In a gripper's 8 bar cylinder, this rod ties the piston to a steel wedge that is already trapped between the jaws, so it can be tightened only from the piston end. From the shoulder on the wedge, an M4 thread 6 mm deep lies below, and the floor of the piston's 6 H7 socket, 7 mm deep with an O-ring, lies 30.7 mm above, where an M3 screw reaches 8.1 mm into the rod. The rod slides 10 mm through a 6 H7 bronze bush and a lip seal, pulls with up to 414 N, and may see 350 N sideways 3 mm below the shoulder while the bush's middle is 15.2 mm above it; 1,500 a year.

Bending decides the material: 350 N × 18.2 mm on a 5.94 mm rod gives about 310 MPa. Tightening the stud to 2.5 N m adds roughly 3,100 N of preload, or 440 MPa in its 3 mm neck. Hardened and tempered 42CrMo4 carries both.

Both ends are turned. The running surface is then ground and hard chromed for the seal and the bush, with 0.03 mm of play left in the bush.

A 3 mm hexagon socket, 2.5 mm deep, is broached into the piston end so that a key can drive the rod home. The M3 thread continues below it to 9.5 mm, on the same axis, so one end serves both the key and the piston screw. Both ends taper at 20° to 5.34 mm and slip through the seals without cutting them. The stud's neck is rounded to ease the stress beside the shoulder.

The part in build123d (millimetres):

```python
"""Piston rod."""

import math
from build123d import *

HEIGHT = 56.5
LEAD_IN = 0.3
SEAL_ANGLE = 20  # of every cone that a seal is pushed over
CHANNEL_H = 17.6
FLOOR_DEPTH = HEIGHT - CHANNEL_H
CLIP_DEPTH = 1.2
SPRING_SEAT_DEPTH = 33.9
PITCH = {3: 0.5, 4: 0.7, 5: 0.8}
CORE = {d: d - p for d, p in PITCH.items()}
POINT = 140  # angle of the drills' points
TRAVEL = 10  # of the piston
END_ROOM = 0.3  # between the wedge and the channel's floor or the pocket's end, with the piston on a stop
CLIP_T = 1.2
COVER_DEPTH = CLIP_DEPTH + CLIP_T
COVER_WEB = 2
GUIDE_BORE = 6
BUSH_H = 8.4
PISTON_DEPTH = COVER_DEPTH + COVER_WEB
PISTON_H = SPRING_SEAT_DEPTH - BUSH_H - TRAVEL - PISTON_DEPTH
SOCKET_L = 7
SCREW = 3
ROD_D = GUIDE_BORE - 0.06  # 0.03 of play once it is chromed and its bush pressed in
ROD_END_D = ROD_D - 2 * LEAD_IN  # smaller than the bores of both seals
WEDGE_DEPTH = FLOOR_DEPTH + END_ROOM
ROD_L = WEDGE_DEPTH - (PISTON_DEPTH + PISTON_H - SOCKET_L)
ROD_THREAD, ROD_DRILLED = 9.5, 11
KEY, KEY_SOCKET, KEY_PILOT_D, KEY_PILOT = 3, 2.5, 3.1, 3.5  # for an ISO 2936 hexagon key
STUD, STUD_L, STUD_NECK_D, STUD_NECK = 4, 5.8, 3, 1.4
STUD_NECK_R = (STUD - STUD_NECK_D) / 2
DOWN = (Align.CENTER, Align.CENTER, Align.MAX)


def point_length(d):
    return d / 2 / math.tan(math.radians(POINT / 2))


def cone_length(wide, narrow):
    """Of the cone that leads a seal from one diameter to the other."""
    return (wide - narrow) / 2 / math.tan(math.radians(SEAL_ANGLE))


def bore(d, depth, lead_in=0):
    """A flat-bottomed hole at each current location."""
    Cylinder(d / 2, depth, align=DOWN, mode=Mode.SUBTRACT)
    if lead_in:
        Cone(d / 2, d / 2 + lead_in, lead_in, align=DOWN, mode=Mode.SUBTRACT)


def drill(d, depth):
    """A drilled hole, with its point, at each current location."""
    bore(d, depth)
    with Locations((0, 0, -depth)):
        Cone(0, d / 2, point_length(d), align=DOWN, mode=Mode.SUBTRACT)


def tap(d, thread, drilled):
    drill(CORE[d], drilled)
    bore(d, thread)


def hexagon_socket(across_flats, depth, top=0):
    with BuildSketch(Plane.XY.offset(top)) as socket:
        RegularPolygon(across_flats / 2, 6, major_radius=False)
    extrude(socket.sketch, amount=-depth, mode=Mode.SUBTRACT)


r, end, cone = ROD_D / 2, ROD_END_D / 2, cone_length(ROD_D, ROD_END_D)
with BuildPart() as rod:
    with BuildSketch(Plane.XZ):
        Polygon((0, 0), (end, 0), (r, cone), (r, ROD_L - cone), (end, ROD_L), (0, ROD_L), align=None)
        Rectangle(STUD / 2, STUD_L, align=(Align.MIN, Align.MAX))
        with Locations((STUD / 2, -STUD_NECK / 2)):
            SlotOverall(STUD_NECK, 2 * STUD_NECK_R, rotation=90, mode=Mode.SUBTRACT)
    revolve(axis=Axis.Z)
    chamfer(rod.edges().filter_by(GeomType.CIRCLE).sort_by(Axis.Z)[0], STUD_NECK_R)

    # thread of the piston's screw, under the socket by which the rod is screwed into the wedge
    with Locations((0, 0, ROD_L)):
        tap(SCREW, ROD_THREAD, ROD_DRILLED)
        bore(KEY_PILOT_D, KEY_PILOT)
    hexagon_socket(KEY, KEY_SOCKET, ROD_L)

result = rod.part
```
